Four blocks hold the two cross shafts of a robot's lift above its cast floor. All four are to be one piece, 6,000 a year.

- Shaft axis: 75 mm above a milled pad, 30 x 72 mm, which can be reached from beneath.
- Bearing: 6205, 52 outside and 15 wide, put in from the outer side. The shaft is 32 thick on the inner side.
- Room along the shaft, from the bearing's inner face: 11.5 mm inward to a gear's clip, 18 mm outward to a crank.
- Load: up to 5.5 kN down. In another case, only 0.8 kN down with 3.1 kN level along the pad's length.
- The shafts must stay parallel when a block is refitted.
- One block also holds an M10 stop screw, parallel to the shaft and 48 mm straight below it.

A flat profile with a round top can be cut from plate, so I laser cut the block from 25 mm C45, with 2 mm to spare at the foot. A laser's edge in plate this thick is too rough and slanting to set the shaft, so the foot is milled square to the faces, and the block is bored from it. The thickness is the 15 mm bearing seat plus a 10 mm shoulder. That leaves 1.5 mm to the gear's clip and 3 mm to the crank.

The shoulder's hole is 46 mm. It backs the outer ring by 3 mm all round and lets the shaft through. A width of 68 mm leaves 8 mm of steel beside the bearing.

Two M8 screws come up from below, 48 mm apart. With 3.1 kN level at 75 mm and 0.8 kN holding the block down, one of them sees about 3.5 kN, which an M8 bears easily. Two 6 mm dowel holes between them bring the block back to its place. The pad has a round pin for one and a diamond pin for the other, so that the block still goes on when the holes' distance scatters a little.

All four get the M10 hole for the stop screw, and three leave it empty. That costs less than a second version.

The model, in CadQuery:

```python
"""Bearing block.

The origin is on the shaft's axis, in the block's inner face; y is up and z points outward.
DECK_Z and SHAFT_Z are the heights of the pad and of the axis above the ground.
"""

import cadquery as cq

SIDES = (-1, 1)
DECK_Z = 40
DOWEL_D, DOWEL_L = 6, 20  # the round pin is ISO 2338 m6; half of either pin is in the block
DOWEL_HOLE = DOWEL_L / 2 + 2
SHAFT_Z = 115
BLOCK_T = 25
BLOCK_W = 68
BLOCK_SCREW = 24
BLOCK_DOWEL = 11
BEARING_D, BEARING_W, BEARING_SEAT = 52, 15, 51.98  # 6205, in an N7 seat
LIMIT_R = 48


def block_section():
    return (
        cq.Workplane("XY")
        .moveTo(-BLOCK_W / 2, 0)
        .lineTo(-BLOCK_W / 2, DECK_Z - SHAFT_Z)
        .lineTo(BLOCK_W / 2, DECK_Z - SHAFT_Z)
        .lineTo(BLOCK_W / 2, 0)
        .threePointArc((0, BLOCK_W / 2), (-BLOCK_W / 2, 0))
        .close()
    )


outer = cq.Workplane("XY", origin=(0, 0, BLOCK_T))
foot = cq.Workplane("XZ", origin=(0, DECK_Z - SHAFT_Z, BLOCK_T / 2))

block = (
    block_section()
    .extrude(BLOCK_T)
    .copyWorkplane(outer)
    .cboreHole(BEARING_D - 6, BEARING_SEAT, BEARING_W)
    .faces(">Z")
    .edges(cq.selectors.RadiusNthSelector(0))
    .chamfer(0.5)
    .copyWorkplane(foot)
    .pushPoints([(side * BLOCK_SCREW, 0) for side in SIDES])
    .hole(8, 24)
    .copyWorkplane(foot)
    .pushPoints([(side * BLOCK_DOWEL, 0) for side in SIDES])
    .cskHole(DOWEL_D, DOWEL_D + 1, 90, DOWEL_HOLE)
    .copyWorkplane(outer)
    .pushPoints([(0, -LIMIT_R)])
    .hole(10)
)

result = block
```
